- Links two tee fittings in the high-pressure manifold of a panel-washing robot.
- The tees' centres are 96 mm apart. In each, the pipe stops 17 mm from the centre.
- Both tees grip a 12 mm outside diameter with cutting rings.
- A plastic clamp holds the pipe midway.
- Water at 110 bar, 24 l/min; the fittings are rated for 250 bar.
- The supply hose's pull is taken elsewhere.
- Wet outdoors, handled roughly; 100 a year.

Fittings and spacing settle the outside: 12 mm across and 96 - 2 × 17 = 62 mm long. Wall and material are open.

With a 1.5 mm wall the hoop stress at 110 bar is 11 × 12 / (2 × 1.5) = 44 MPa. Even at the fittings' 250 bar it is 100 MPa, about half the yield of 304. The 9 mm bore passes 24 l/min at 6.3 m/s, acceptable over so short a run.

Stainless needs no plating, which the cutting rings would break through anyway. The piece is sawn square from stock tube and left plain: the tees' nuts drive the rings into it, so it needs no thread or weld, and the joint can be undone.

CAD program (build123d, mm):

```python
"""Long manifold pipe."""

from functools import cache
from build123d import *

TEE_XS = (795, 891, 937)
TEE_SEAT = 17
MANIFOLD_PIPE, MANIFOLD_L = (12, 1.5), TEE_XS[1] - TEE_XS[0] - 2 * TEE_SEAT
CUT = Mode.SUBTRACT


def tube(d, wall, length):
    with BuildPart() as part:
        with BuildSketch():
            Circle(d / 2)
            Circle(d / 2 - wall, mode=CUT)
        extrude(amount=length)
    return part.part


@cache
def make_long_manifold_pipe():
    return tube(*MANIFOLD_PIPE, MANIFOLD_L)


result = make_long_manifold_pipe()
```
